A polishing spindle needs a rotating end piece. It hides the gap between the bearing block and the pad, and it gives a spanner something to hold while the pad is unscrewed.

Datum is the end of the 22 mm sleeve on the spindle; z runs toward the pad. The block's face is at z = -6. The spindle is 14 mm, with a 5 mm wide key from z = 0.5 to 10.5 and an M14 thread beyond. A nut, 21 mm across flats and 7 mm thick, must sit from z = 14 to 21 and clamp your part against the sleeve. The pad's 26 mm hub screws on from z = 21, and the pad's back lies at z = 37. Stay within the block's 80 mm width.

It turns at 3000 rpm with up to 2.4 N m, in polishing dust and water. We build 300 a year.

The part has two jobs, clamped hub and outer shell, and both are round. It is turned from 6061-T6 bar and polished, since it stands in view and must run true at 3000 rpm.

The hub is 28 mm across and 14 mm long between sleeve and nut, as the stack demands. A broached keyway, 5 mm wide and 2.3 mm deep, locks it to the spindle, so holding the nose holds the shaft.

The shell is 68 mm across. At the back it reaches 4 mm over the sleeve with a 22.5 mm bore and leaves 2 mm to the block. At the front it ends 0.5 mm short of the pad's back. Its 58 mm bore leaves room for a socket on the nut.

Between hub and shell a pocket 12 mm deep takes out weight and leaves a 6 mm back wall.

Two flats, 62 mm apart and 14.5 mm long, take the spanner. The wall behind them is still 2 mm. Stock spanners come in 60 and 65 mm, and only 15 mm is free between the flats' shoulder and the pad, so the head needs its own flat spanner, 62 mm wide and at most 14 mm thick.

CAD program (CadQuery, mm):

```python
"""Spindle nose.

z = 0 is its back face, 4 mm behind the end of the sleeve (z = -4 in the brief); z runs toward the pad.
Levels such as NOSE_TOP count from the centre of the robot's wrist, where the sleeve ends at 337.
"""

import cadquery as cq

LEAD_IN = 0.5
KEY = 5
KEYWAY_DEEP = 2.3  # in the hub, DIN 6885
SPINDLE_M = 14
SPINDLE_COLLAR = 22
NOSE_D = 68
NOSE_TOP = 333
NOSE_SEAT = 337
NOSE_FLOOR = 339
NOSE_WEB = 351
NOSE_END = 373.5
NOSE_WALL = 5
NOSE_HUB = 28
NOSE_FLATS = 62
NOSE_FLATS_FROM = 359

INSIDE = NOSE_D - 2 * NOSE_WALL

# the turned body, with its square outside corners broken
nose = (
    cq.Workplane("XY")
    .circle(NOSE_D / 2)
    .circle(SPINDLE_M / 2)
    .extrude(NOSE_END - NOSE_TOP)
    .faces("<Z")
    .workplane()
    .hole(SPINDLE_COLLAR + 0.5, NOSE_SEAT - NOSE_TOP)
    .faces(">Z")
    .workplane()
    .hole(INSIDE, NOSE_END - NOSE_WEB)
    .faces("<Z or >Z")
    .edges()
    .chamfer(LEAD_IN)
    .edges(cq.selectors.RadiusNthSelector(0))
    .chamfer(LEAD_IN)
)

# the hollow around the hub
hollow = (
    cq.Workplane("XY", origin=(0, 0, NOSE_FLOOR - NOSE_TOP))
    .circle(INSIDE / 2)
    .circle(NOSE_HUB / 2)
    .extrude(NOSE_WEB - NOSE_FLOOR)
)
nose = nose.cut(hollow)

# the flats
flats = (
    cq.Workplane("XY", origin=(0, 0, NOSE_FLATS_FROM - NOSE_TOP))
    .rect(2 * NOSE_D, 2 * NOSE_D)
    .rect(NOSE_FLATS, 2 * NOSE_D - 10)
    .extrude(NOSE_END - NOSE_FLATS_FROM)
)
nose = nose.cut(flats)

# the hub's keyway
keyway = cq.Workplane("XY").box(
    SPINDLE_M / 2 + KEYWAY_DEEP, KEY, NOSE_WEB - NOSE_TOP, centered=(False, True, False)
)
nose = nose.cut(keyway)

result = nose
```
